- One half of the joint between a drone's landing leg and its skid; an identical half closes it from the other side.
- Datum: the crossing of the two tube axes, which are square to each other. Z runs up the leg, Y along the skid; the halves meet across X.
- The leg is 16 mm outside and ends at Z 7. It has a 2.6 mm hole along X at Z 14.
- The skid is 10 mm outside and runs straight through, with a 2.6 mm hole along X at Y 0.
- Foam sleeves start at Y ±42 and hold the skid's axis 9 mm above the ground.
- Each tube must be gripped firmly, although its diameter varies a little, and must not turn or slip.
- Landing: 37 N up through the joint.
- Grass, mud and knocks. 2,000 a year.

With 2,000 identical pieces a year and tough use, moulding in 30 % glass-filled nylon pays. The shell leaves a plain two-part tool along X, with 1 degree of draft and no slides.

The halves never touch. A 1 mm gap stays between them, so the bolts press on the tubes whatever their exact size. Each tube has its own M2.5 bolt through a 2.6 mm hole, at Z 14 for the leg and Z 0 for the skid. One bolt cannot rob the other's grip, and each also pins its tube.

Walls are 2.25 mm round both tubes, an even thickness that cools without deep sinks. The seat narrows below Z 7, so the leg's end rests on plastic and the bolt does not carry the landing alone. The shell is 36 mm long on the skid, well clear of the foam. Its barrel radius of 7.25 mm stays above the ground. Thin ears stiffen the corner between the tubes.

The model, in CadQuery:

```python
"""Skid tee. One of the tee's two like shells. They never meet: each tube has a bolt of its own, which closes its seat and keys it."""

import math
import cadquery as cq

M25 = 2.5
LEAD_IN = 0.3
KEY_PLAY = 0.1  # of a bolt in its hole
LEG_D = 16
SKID_D = 10
TEE_SOCKET, TEE_H = 20.5, 22
TEE_L, TEE_BARREL, TEE_SEAT, TEE_NECK = 36, 14.5, 7, 6.5
TEE_EAR_W, TEE_EAR_H, TEE_EAR_ROUND, TEE_SLIT = 6, 16.5, 4, 1
TEE_BOLTS = [(14, 10.5), (0, 8)]  # through the leg and through the skid: height, and half the width over the bosses
TEE_BOSS, TEE_DRAFT, TEE_BLEND, TEE_EAR_BLEND = 6.5, 1, 1, 0.8


def tee_body():
    """The outside of one shell of the tee: Y is the skid's axis, Z the leg's, and it leaves its mould along X."""
    face, lean = cq.Workplane("YZ", origin=(TEE_SLIT / 2, 0, 0)), math.tan(math.radians(TEE_DRAFT))
    barrel = cq.Workplane(cq.Plane((0, 0, 0), (-1, 0, 0), (0, -1, 0))).circle(TEE_BARREL / 2).extrude(TEE_L / 2, both=True)
    socket = (
        cq.Workplane("XZ")
        .polyline([(0, 0), (2 - TEE_BARREL / 2, 0), (-TEE_SOCKET / 2, TEE_NECK), (-TEE_SOCKET / 2, TEE_H), (0, TEE_H)])
        .close()
        .revolve(360, (0, 0), (0, 1))
    )
    body = barrel.union(socket).edges("%BSPLINE").fillet(TEE_BLEND)

    ears = (
        cq.Sketch()
        .push([(0, TEE_EAR_H / 2)])
        .rect(TEE_L + 1, TEE_EAR_H)
        .reset()
        .vertices(">Y")
        .fillet(TEE_EAR_ROUND)
        .reset()
    )
    body = body.union(face.placeSketch(ears).extrude((TEE_EAR_W - TEE_SLIT) / 2, taper=TEE_DRAFT))
    roots = body.faces("|X").faces(">X").edges()
    body = roots.filter(
        lambda e: e.positionAt(0.5).z < TEE_EAR_H - 1 and abs(e.positionAt(0.5).y) < TEE_L / 2 - 1
    ).fillet(TEE_EAR_BLEND)

    for z, x in TEE_BOLTS:
        boss = cq.Solid.makeCone(TEE_BOSS / 2 + x * lean, TEE_BOSS / 2, x, cq.Vector(0, 0, z), cq.Vector(1, 0, 0))
        body = body.union(cq.Workplane(obj=boss))
    return body.intersect(face.rect(TEE_L, 2 * TEE_H).extrude(TEE_SOCKET, taper=TEE_DRAFT))


body, r = tee_body(), LEG_D / 2
leg = (
    cq.Workplane("XZ")
    .polyline([(0, 0), (TEE_BARREL / 2 - 4.5, 0), (r, TEE_SEAT), (r, TEE_H - 2 * LEAD_IN), (r + 2 * LEAD_IN, TEE_H), (0, TEE_H)])
    .close()
    .revolve(360, (0, 0), (0, 1))
)
skid = cq.Workplane("XZ").circle(SKID_D / 2).extrude(TEE_L / 2, both=True)
bolts = (
    cq.Workplane("YZ")
    .pushPoints([(0, z) for z, _ in TEE_BOLTS])
    .circle((M25 + KEY_PLAY) / 2)
    .extrude(TEE_SOCKET)
)

result = body.cut(leg).cut(skid).cut(bolts)
```
